This piece closes a 50 mm air cylinder, guides its rod and bolts the stopper to a conveyor. Datum: the barrel's top face and the rod axis; y runs downstream.

- Barrel: 64 square, mouth 52 mm and 11 deep, M5 threads at x, y = ±24. Its air passage at x = -16, y = -26.7 feeds the piston's underside.
- Rails' top at z = 10; M8 threads at x = ±28, y = -45 and +50.
- Rod 32 mm, in a bush 36 x 20 with its lower end at z = -11. Rod seal 40 x 6 from z = 11.5, wiper above.
- A fixed 10 mm guide rod at y = 28, its foot at z = 12, loaded sideways with 400 N at z = 61.
- The lowered head's underside comes to z = 20.5; it is 36 wide, and up to z = 24 its front reaches y = -18. Its rear lug is 17 wide, has its underside at z = 28 and reaches y = 36.5.
- Two fittings, G 1/8 or R 1/8, from upstream: one for each side of the piston.

Up to 1.0 MPa, dripping coolant, 3,000 a year.

Wells, ribs and bosses at several heights call for a casting: A356 from a gravity die, machined where it seats or seals.

The plate is 74 x 116 mm and 19 thick. It stands on a 10 mm neck with the barrel's outline, so its overhangs rest on the rails. The M8 heads sit in counterbores 5 mm deep.

A 60 mm square well receives the lowered head. A collar round the wiper stands 1 mm above the well's floor, and two 4 mm holes drain the well behind the neck.

The guide rod's boss is socketed 14.5 mm deep. The side load presses its wall with about 6 × 400 × 42 / (10 × 14²) + 3 = 54 MPa, under the 95 MPa yield as cast.

The ports lie side by side, 16 mm apart, in a milled pad. Parallel Rp 1/8 threads let R 1/8 fittings seal in the thread and G 1/8 fittings on the pad. One port leads by a slant and a gallery to the barrel's passage, the other down beside the rod seal and through the spigot.

CAD program (CadQuery, mm):

```python
"""Flange."""

import cadquery as cq
from math import cos, radians, sin

ROD_D = 32
LEAD, BREAK = 0.5, 0.3  # lead-in chamfers, large and small
DRAFT, CORE_DRAFT = 1.5, 3
SEAT_D, SEAT_GROOVE_D, SEAT_GROOVE_W = 52, 49, 2.65  # both end covers, for O-rings 49 x 2
COVER_R = (SEAT_D - 0.08) / 2  # with room for the anodising
BARREL_W = 64
BEVEL = 5.5
BEVEL_R = 2
BOLT_AT = [(sx * 24, sy * 24) for sx in (-1, 1) for sy in (-1, 1)]  # M5
PASSAGE_X = -16
PASSAGE_Y = -26.7
AIR_D = 3
BALL_SEAT_D = 3.94
BALL_SUNK = 2.4
BALL_SEAT_DEEP = BALL_SUNK + 1.5
NECK_H, FLANGE_T, FLANGE_W, FLANGE_Y, FLANGE_R = 10, 19, 74, (-54, 60), 4
FLANGE_TOP, PARTING = NECK_H + FLANGE_T, NECK_H + FLANGE_T / 2
NOTCH_W, NOTCH_DEEP = 14, 10
WELL_W, WELL_Z, CHANNEL_W, CHANNEL_Y, SHELF_Z = 60, 18, 37, -42, 23
GLAND_D, GLAND_Z = 44, 19  # lifts the wiper off the well's floor, and stays 1.5 under the lowered head
RIDGE_X, RIDGE_R, RIDGE_H = (23, 34), 42.5, 5.5
BAY_X, BAY_Y = (20, 34.5), (-15, 17)
CORED_Z = 14
CORED = [((-16.5, -9.5, 23, 38), 2), ((9.5, 16.5, 23, 38), 2), ((23, 31, -3, 11), 3.5)]  # x and y from and to, corner radius
DRAIN_AT, DRAIN_D = [(-13, 34.5), (13, 34.5)], 4  # the well drains through its rear pockets, behind the neck
MOUNT_AT = [(sx * 28, y) for sx in (-1, 1) for y in (-45, 50)]
MOUNT_D, MOUNT_CB, MOUNT_CB_DEEP = 9, 14, 5  # for ISO 4762 M8
BOLT_CLEAR, BOLT_CB, BOLT_SEAT_Z = 5.5, 9.5, 11.5
PORT_FACE, PORT_PAD_W = -56, 42  # a raised pad, milled flat
PORT_X = 8
PORT_D = 9.728
PORT_CORE = 8.6
PORT_TAP = 8
PORT_DRILL = 9.5
PORT_SINK = 10.5
SIDE_HOLE_Y, SIDE_HOLE_Z, SIDE_HOLE_D, SIDE_HOLE_DEEP = (-26, -10), 21.5, 5, 4
TRIP_Y, TRIP_TAP, TRIP_DRILL = -47, 5, 6.5
DECK_HOLE_X, DECK_HOLE_DEEP = 8.5, 2.5
SPIGOT_H, SPIGOT_GROOVE_Z = 11, -7.5
BUSH_D, BUSH_H, ROD_CLEAR_D, WIPER_CLEAR_D = 36, 20, 33, 36  # the sizes of an ISO 4379 bush
ROD_SEAL_D, ROD_SEAL_Z, ROD_SEAL_W = 40, 11.5, 6
GALLERY_D, GALLERY_Z, GALLERY_DEEP, JOINT_D, JOINT_SEAT_D, JOINT_SEAT_DEEP = 3.8, 13.5, 28.5, 4.3, 8.5, 1.15
SLANT_ANGLE, SLANT_SHIFT, SLANT_L = 25, 2, 27
TO_GALLERY = cq.Vector(PASSAGE_X + PORT_X, 0, GALLERY_Z - PARTING).normalized()
SLANT_AT = cq.Vector(-PORT_X, PORT_FACE, PARTING) - TO_GALLERY * SLANT_SHIFT
SLANT_WAY = cq.Vector(0, cos(radians(SLANT_ANGLE)), 0) + TO_GALLERY * sin(radians(SLANT_ANGLE))
FEED_D, FEED_Z, FEED_DEEP = 4.3, 17.8, 33
DROP_AT, DROP_END, DROP_RIB_W, DROP_RIB_Z = (7, -22.8), 3, 9, 24
RISER_AT, RISER_TOP = (6.4, -20.8), 8
GUIDE_Y = 28
GUIDE_D = 10
GUIDE_BOSS_D, GUIDE_BOSS_Z, GUIDE_FLOOR, GUIDE_PILOT = 17, 26.5, 12, 9.8  # the guide rod is pressed to the floor of a reamed socket


def outline(points, radius=0):
    sketch = cq.Sketch().polygon([*points, points[0]])
    return sketch.vertices().fillet(radius).reset() if radius else sketch


def span(u0, u1, v0, v1):
    return [(u0, v0), (u1, v0), (u1, v1), (u0, v1)]


def turned(points):
    """(radius, z) points revolved about z."""
    return cq.Workplane("XZ").polyline(points).close().revolve(360, (0, 0, 0), (0, 1, 0))


def ring(inner, outer, z, height):
    return cq.Workplane("XY", origin=(0, 0, z)).circle(outer / 2).circle(inner / 2).extrude(height)


def drafted(sketch, start, end, angle, edge=0):
    """A boss or core that narrows from its sketch at z = start, upward or downward to end, with its far edge rounded."""
    part = cq.Workplane("XY").placeSketch(sketch).extrude(abs(end - start), taper=angle)
    if edge:
        part = part.faces(">Z").edges().fillet(edge)
    if end < start:
        part = part.mirror("XY")
    return part.translate((0, 0, start))


def drilling(at, along, *steps, point=0.3, sink=0):
    """A stepped hole, (diameter, depth) from the mouth inward, that ends in a 118 degree point or flat; sink is its countersink's diameter."""
    z = (sink - steps[0][0]) / 2 if sink else -1
    points = [(0, 0), (sink / 2, 0)] if sink else [(0, z)]
    for d, depth in steps:
        points += [(d / 2, z), (d / 2, depth)]
        z = depth
    points.append((0, z + point * d))
    return turned(points).val().moved(cq.Plane(origin=at, normal=along).location)


def barrel_corners():
    a, b = BARREL_W / 2, BARREL_W / 2 - BEVEL
    return [(a, -b), (a, b), (b, a), (-b, a), (-a, b), (-a, -b), (-b, -a), (b, -a)]


SPIGOT = [(COVER_R - LEAD, -SPIGOT_H), (COVER_R, 1.5 - SPIGOT_H), (COVER_R, 0)]
FLANGE_BORE = [(BUSH_D / 2 + 0.3, -SPIGOT_H), (BUSH_D / 2, 1 - SPIGOT_H), (BUSH_D / 2, BUSH_H - SPIGOT_H), (ROD_CLEAR_D / 2, BUSH_H - SPIGOT_H), (ROD_CLEAR_D / 2, GLAND_Z + 1)]


def flange_casting():
    """The flange's cast plate with its ridges and well."""
    (front, rear), side, pad, top = FLANGE_Y, FLANGE_W / 2, PORT_PAD_W / 2, FLANGE_TOP + RIDGE_H + 0.5
    notch, notch_y = NOTCH_W / 2, rear - NOTCH_DEEP
    box = cq.selectors.BoxSelector
    plan = (
        outline([
            (-side, front), (-pad - 1, front), (-pad + 1, PORT_FACE - 1.5),
            (pad - 1, PORT_FACE - 1.5), (pad + 1, front), (side, front),
            (side, rear), (notch, rear), (notch, notch_y),
            (-notch, notch_y), (-notch, rear), (-side, rear),
        ])
        .vertices("<X or >X").fillet(FLANGE_R).reset()
        .vertices(box((-NOTCH_W, notch_y - 1, -1), (NOTCH_W, notch_y + 1, 1))).fillet(3).reset()
        .vertices(box((-NOTCH_W, rear - 1, -1), (NOTCH_W, rear + 1, 1))).fillet(2).reset()
        .vertices(box((-pad - 2, PORT_FACE - 2, -1), (pad + 2, front + 0.1, 1))).fillet(1.6).reset()
    )
    ridge_plan = (
        cq.Sketch().circle(RIDGE_R)
        .push([(sum(RIDGE_X) / 2, 0)]).rect(RIDGE_X[1] - RIDGE_X[0], 2 * RIDGE_R + 2, mode="i").reset()
        .vertices().fillet(1.5).reset()
    )
    well = cq.Sketch().rect(WELL_W, WELL_W).vertices().fillet(6).reset()
    foot = DROP_RIB_W / 2 + 1.5
    # over the lowering air's drillings
    rib = cq.Sketch().push([(DROP_AT[0], (DROP_AT[1] + CHANNEL_Y) / 2)]).slot(DROP_AT[1] - CHANNEL_Y, DROP_RIB_W, 90).reset()
    ridge = drafted(ridge_plan, FLANGE_TOP, FLANGE_TOP + RIDGE_H, CORE_DRAFT, 0.6)

    part = (
        drafted(plan, PARTING, FLANGE_TOP, DRAFT, 1)
        .union(drafted(plan, PARTING, NECK_H, DRAFT))
        .union(ridge)
        .union(ridge.mirror("YZ"))
    )
    part = part.edges(box((-RIDGE_X[1] - 1, -RIDGE_R, FLANGE_TOP - 0.1), (RIDGE_X[1] + 1, RIDGE_R, FLANGE_TOP + 0.1))).fillet(1.5)
    part = (
        part.cut(drafted(well, top, WELL_Z, 2, 1))
        .cut(drafted(outline(span(*BAY_X, *BAY_Y), 2), top, WELL_Z, 2, 1))
        .cut(drafted(outline(span(BAY_X[0], side + 5, BAY_Y[0] - 1, BAY_Y[1] + 1)), top, FLANGE_TOP, CORE_DRAFT))
        .cut(drafted(outline(span(-CHANNEL_W / 2, CHANNEL_W / 2, CHANNEL_Y, rear + 10), 4), top, SHELF_Z, CORE_DRAFT, 1))
    )
    # Cored pockets beside the guide rod's boss, and one in the bay
    for limits, radius in CORED:
        part = part.cut(drafted(outline(span(*limits), radius), SHELF_Z + 1, CORED_Z, CORE_DRAFT, 1))
    return (
        part.union(drafted(cq.Sketch().circle(GLAND_D / 2), WELL_Z, GLAND_Z, 30))
        .union(drafted(cq.Sketch().push([(0, GUIDE_Y)]).circle(GUIDE_BOSS_D / 2).reset(), WELL_Z, GUIDE_BOSS_Z, 2, 0.6))
        .union(drafted(rib, WELL_Z, DROP_RIB_Z, 2, 0.6))
        .union(drafted(outline(span(DROP_AT[0] - foot, DROP_AT[0] + foot, -WELL_W / 2 - 2, -ROD_SEAL_D / 2 + 1), 3), WELL_Z, WELL_Z + 1.5, 45))  # blends the rib into the floor
    )


part = (
    flange_casting()
    .cut(cq.Workplane("XZ", origin=(0, PORT_FACE, 0)).rect(2 * PORT_PAD_W, 3 * FLANGE_TOP).extrude(10))
    .union(cq.Workplane("XY").placeSketch(outline(barrel_corners(), BEVEL_R)).extrude(NECK_H))
    .union(turned([(0, -SPIGOT_H), *SPIGOT, (0, 0)]))
    .cut(ring(SEAT_GROOVE_D, SEAT_D + 2, SPIGOT_GROOVE_Z, SEAT_GROOVE_W))
    .cut(turned([(0, -SPIGOT_H), *FLANGE_BORE, (0, GLAND_Z + 1)]))
    .cut(ring(ROD_D, ROD_SEAL_D, ROD_SEAL_Z, ROD_SEAL_W))
    .cut(ring(ROD_D, WIPER_CLEAR_D, ROD_SEAL_Z + ROD_SEAL_W, 3))
)
part = (
    part.copyWorkplane(cq.Workplane("XY", origin=(0, 0, FLANGE_TOP)))
    .pushPoints(MOUNT_AT)
    .cboreHole(MOUNT_D, MOUNT_CB, MOUNT_CB_DEEP)
)
# The counterbores run into the rounding at the foot of the well's corners
part = (
    part.copyWorkplane(cq.Workplane("XY", origin=(0, 0, WELL_Z + 1)))
    .pushPoints(BOLT_AT)
    .cboreHole(BOLT_CLEAR, BOLT_CB, WELL_Z + 1 - BOLT_SEAT_Z)
)
socket = GUIDE_BOSS_Z - GUIDE_FLOOR
part = part.cut(drilling((0, GUIDE_Y, GUIDE_BOSS_Z), (0, 0, -1), (GUIDE_D, socket - LEAD), (GUIDE_PILOT, socket), point=0, sink=GUIDE_D + 2 * BREAK))
for at in DRAIN_AT:
    part = part.cut(drilling((*at, NECK_H), (0, 0, 1), (DRAIN_D, CORED_Z + 1 - NECK_H)))
part = part.cut(drilling((DECK_HOLE_X, TRIP_Y, FLANGE_TOP), (0, 0, -1), (SIDE_HOLE_D, DECK_HOLE_DEEP), point=0))
part = part.cut(drilling((0, TRIP_Y, FLANGE_TOP), (0, 0, -1), (4, TRIP_TAP), (3.3, TRIP_DRILL)))
for y in SIDE_HOLE_Y:
    part = part.cut(drilling((-FLANGE_W / 2, y, SIDE_HOLE_Z), (1, 0, 0), (SIDE_HOLE_D, SIDE_HOLE_DEEP)))
# Air: the left port raises, the right port lowers
for x in (-PORT_X, PORT_X):
    part = part.cut(drilling((x, PORT_FACE, PARTING), (0, 1, 0), (PORT_D, PORT_TAP), (PORT_CORE, PORT_DRILL), sink=PORT_SINK))
part = (
    part.cut(drilling(SLANT_AT, SLANT_WAY, (GALLERY_D, SLANT_L)))
    .cut(drilling((PASSAGE_X, PORT_FACE, GALLERY_Z), (0, 1, 0), (BALL_SEAT_D, BALL_SEAT_DEEP), (GALLERY_D, GALLERY_DEEP)))
    .cut(drilling((PASSAGE_X, PASSAGE_Y, 0), (0, 0, 1), (JOINT_SEAT_D, JOINT_SEAT_DEEP), (JOINT_D, GALLERY_Z + 1)))
    .cut(drilling((DROP_AT[0], PORT_FACE, FEED_Z), (0, 1, 0), (FEED_D, FEED_DEEP), point=0))
    .cut(drilling((*DROP_AT, DROP_RIB_Z), (0, 0, -1), (BALL_SEAT_D, BALL_SEAT_DEEP), (GALLERY_D, DROP_RIB_Z - DROP_END)))
    .cut(drilling((*RISER_AT, -SPIGOT_H), (0, 0, 1), (AIR_D, SPIGOT_H + RISER_TOP)))
)

result = part
```
